Under a fuel cell stack, seven D32 die springs, 45 mm apart on the centre line, press down on this yoke with up to 33.3 kN, and eight M5 screws hold it up. From the middle of the springs' lower ends, the screws lie at y = ±41 and ±123 and lean 8° outward toward the top; they thread into D12 pins at x = ±71.3 and z = -0.2, with 21.5 mm from pin axis to head seat, and shift 1 mm outward in the yoke as they draw it up 7.5 mm to this height. As the cells swell, it rises up to 1.5 mm more, which shifts them another 0.2 mm, and meets D15.5 stop pins inside the springs. A plate lies 10.3 mm above the spring ends; under its left side a bracket, 54 mm wide about y = 0 and reaching in to x = -36, comes down to 3.95 mm above them, and the D9.5 heads of its three screws, at x = -70 and y = 0 and ±18, to 1.2 mm. Sockets of D59 at (±44, ±166) and D38 at (0, ±173) must pass the yoke from below; we build 500 stacks a year.

The load comes down the middle and is held at the two edges, so the yoke is a beam across the stack. I extrude it in 6061-T6 as an arched truss on two foot rails, 28.7 mm high, with 2.4 mm webs.

Bending is greatest under the springs. There the top chord is 5.2 mm thick and lies 10 mm above the 3.2 mm arch, centre to centre. At the stop the arch carries about 16.6 kN x 68 mm / 10 mm = 113 kN, and over 3.2 x 307 mm that is 115 MPa, well below yield.

The springs sit in round seats 33 mm wide and 1 mm deep. The foot rails have inclined, oblong seats, so the screws pull straight and can shift. Above the rails the flanks step in, clear of the pins.

Each end narrows to an R18.5 nose round the last spring. Its hollow R30 flanks and the nose itself leave 0.5 mm beside the sockets.

CAD program (FreeCAD, mm):

```python
"""Yoke. The origin is in the middle of its underside, 27.7 mm below the springs' lower ends, from which the brief measures."""

import math
import FreeCAD as App
import Part
from FreeCAD import Vector

SIDES = (1, -1)
WIDTH, LENGTH = 150, 410
LOWER_Z, LOWER_H = 38, 25
DECK_Z = LOWER_Z + LOWER_H
LAND_H = 2
YOKE_L, YOKE_H, YOKE_TOP_X, YOKE_WAIST_X = 272, 28.7, 53, 59.5
FOOT_H, ARCH_X, ARCH_H, ARCH_T, YOKE_SKIN, TRUSS_WEB, TRUSS_R = 10.5, 62.5, 13.5, 3.2, 3, 2.4, 1
TRUSS = [(52, 27.5), (42.5, 10.5), (33.5, 27.5), (22.5, 15), (8.5, 27.5)]
NOSE_SLOPE, NOSE_R, FLANK_R = 29, 18.5, 30  # the hollow flanks leave room for socket spanners of D59 on the G1 ports and D38 on the G1/2
SEAT_Z, SEAT_T, SEAT_W = YOKE_H - 1, 5.2, 28  # the top chord is thicker under the springs, where the bending is greatest
SPRINGS = 7
SPRING_PITCH = 45
SPRING_D = 32
POCKET_D = SPRING_D + 1
SPRING_YS = [(k - (SPRINGS - 1) / 2) * SPRING_PITCH for k in range(SPRINGS)]
SWELL = 1.5
STRAPS = 4
STRAP_PITCH = 82
STRAP_T = 0.8
STRAP_YS = [(k - (STRAPS - 1) / 2) * STRAP_PITCH for k in range(STRAPS)]
KNEE_X = WIDTH / 2 + STRAP_T
KNEE_Z = DECK_Z - LAND_H - SWELL
PULL_LEAN, PIN_Z = 8, 27.5
PIN_X = KNEE_X - (KNEE_Z - PIN_Z) * math.tan(math.radians(PULL_LEAN))
TENSION_HOLE, TENSION_SEAT_D, TENSION_GRIP, TENSION_SHIFT = 5.5, 9, 21.5, 1  # oblong seats under the foot rails, in which the screws shift as the yoke rises


def polygon(points):
    """A face in the XY plane with these corners."""
    corners = [Vector(x, y, 0) for x, y in points]
    return Part.Face(Part.makePolygon(corners + corners[:1]))


def webs(lines, thickness):
    """Webs along these centre lines, and their mirror images."""
    strips = []
    for side in SIDES:
        for (x0, z0), (x1, z1) in lines:
            length = math.hypot(x1 - x0, z1 - z0)
            dx = -(z1 - z0) / length * thickness / 2
            dz = side * (x1 - x0) / length * thickness / 2
            strips.append(polygon([
                (side * x0 + dx, z0 + dz),
                (side * x1 + dx, z1 + dz),
                (side * x1 - dx, z1 - dz),
                (side * x0 - dx, z0 - dz),
            ]))
    return strips


def anchor(side, y=0.0):
    """The middle of a D12 pin. Z points up the line of pull, X outward."""
    turn = App.Rotation(Vector(0, 0, 1), 90 - 90 * side) * App.Rotation(Vector(0, 1, 0), PULL_LEAN)
    return App.Placement(Vector(side * PIN_X, y, PIN_Z), turn)


def yoke_section():
    """The section, drawn in XY, extruded over the whole length and stood up along Y."""
    arch_r = (ARCH_X**2 + ARCH_H**2) / (2 * ARCH_H)
    arch_centre = Vector(0, ARCH_H - arch_r, 0)
    lean = (YOKE_WAIST_X - YOKE_TOP_X) / (YOKE_H - FOOT_H)
    along = Vector(0, 0, LENGTH)

    low_x, high_x, high_z = YOKE_WAIST_X + lean * FOOT_H - YOKE_SKIN, YOKE_TOP_X + (lean - 1) * YOKE_SKIN, YOKE_H - YOKE_SKIN
    hollow = polygon([(-low_x, 0), (low_x, 0), (high_x, high_z), (-high_x, high_z)])
    arch = Part.Face(Part.Wire(Part.makeCircle(arch_r + ARCH_T, arch_centre)))
    seat = polygon([
        (-SEAT_W / 2, SEAT_Z - SEAT_T),
        (SEAT_W / 2, SEAT_Z - SEAT_T),
        (SEAT_W / 2, SEAT_Z + SEAT_T),
        (-SEAT_W / 2, SEAT_Z + SEAT_T),
    ])
    voids = []
    for face in hollow.cut([arch, seat] + webs(list(zip(TRUSS, TRUSS[1:])), TRUSS_WEB)).Faces:
        void = face.extrude(along)
        voids.append(void.makeFillet(TRUSS_R, [e for e in void.Edges if e.Length > LENGTH - 1]))

    half = [(WIDTH / 2, 0), (WIDTH / 2, FOOT_H), (YOKE_WAIST_X, FOOT_H), (YOKE_TOP_X, YOKE_H)]
    section = polygon(half + [(-x, z) for x, z in half[::-1]]).extrude(along)
    section = section.makeFillet(2, [e for e in section.Edges if e.Length > LENGTH - 1 and abs(e.CenterOfMass.x) < WIDTH / 2 - 1])
    section = section.makeFillet(0.5, [e for e in section.Edges if e.Length > LENGTH - 1 and abs(e.CenterOfMass.x) > WIDTH / 2 - 1])
    section = section.cut([Part.makeCylinder(arch_r, LENGTH, arch_centre)] + voids)
    return section.translated(Vector(0, 0, -LENGTH / 2)).rotated(Vector(0, 0, 0), Vector(1, 0, 0), 90)


def yoke_plan():
    """Each end comes to a nose round the last spring."""
    slope = math.radians(NOSE_SLOPE)
    apex = SPRING_YS[-1] + NOSE_R / math.cos(slope)
    root = (apex - YOKE_L / 2) / math.tan(slope)
    side_x = WIDTH / 2 + 1
    end = [(side_x, YOKE_L / 2), (root, YOKE_L / 2), (0, apex), (-root, YOKE_L / 2), (-side_x, YOKE_L / 2)]
    height = YOKE_H + 2
    plan = polygon(end + [(-x, -y) for x, y in end]).extrude(Vector(0, 0, height))

    def uprights(shape, low, high):
        return [
            e for e in shape.Edges
            if e.BoundBox.ZLength > height - 0.1 and low <= abs(e.CenterOfMass.x) < high
        ]

    plan = plan.makeFillet(FLANK_R, uprights(plan, 1, root + 1))
    plan = plan.makeFillet(NOSE_R, uprights(plan, 0, 1))
    return plan.translated(Vector(0, 0, -1))


def tension_slot(width):
    r = width / 2
    return Part.Face(Part.Wire([
        Part.LineSegment(Vector(-TENSION_SHIFT, -r, 0), Vector(0, -r, 0)).toShape(),
        Part.Arc(Vector(0, -r, 0), Vector(r, 0, 0), Vector(0, r, 0)).toShape(),
        Part.LineSegment(Vector(0, r, 0), Vector(-TENSION_SHIFT, r, 0)).toShape(),
        Part.Arc(Vector(-TENSION_SHIFT, r, 0), Vector(-TENSION_SHIFT - r, 0, 0), Vector(-TENSION_SHIFT, -r, 0)).toShape(),
    ]))


ANCHORS = [anchor(side, y) for side in SIDES for y in STRAP_YS]

yoke = yoke_section().common(yoke_plan())
yoke = yoke.cut([Part.makeCylinder(POCKET_D / 2, YOKE_H, Vector(0, y, SEAT_Z)) for y in SPRING_YS])  # spring seats
for width, way in ((TENSION_HOLE, 1), (TENSION_SEAT_D, -1)):
    slot = tension_slot(width).extrude(Vector(0, 0, way * FOOT_H)).translated(Vector(0, 0, -TENSION_GRIP))
    yoke = yoke.cut([slot.transformed(place.toMatrix()) for place in ANCHORS])

result = yoke.removeSplitter()
Part.show(result)
```
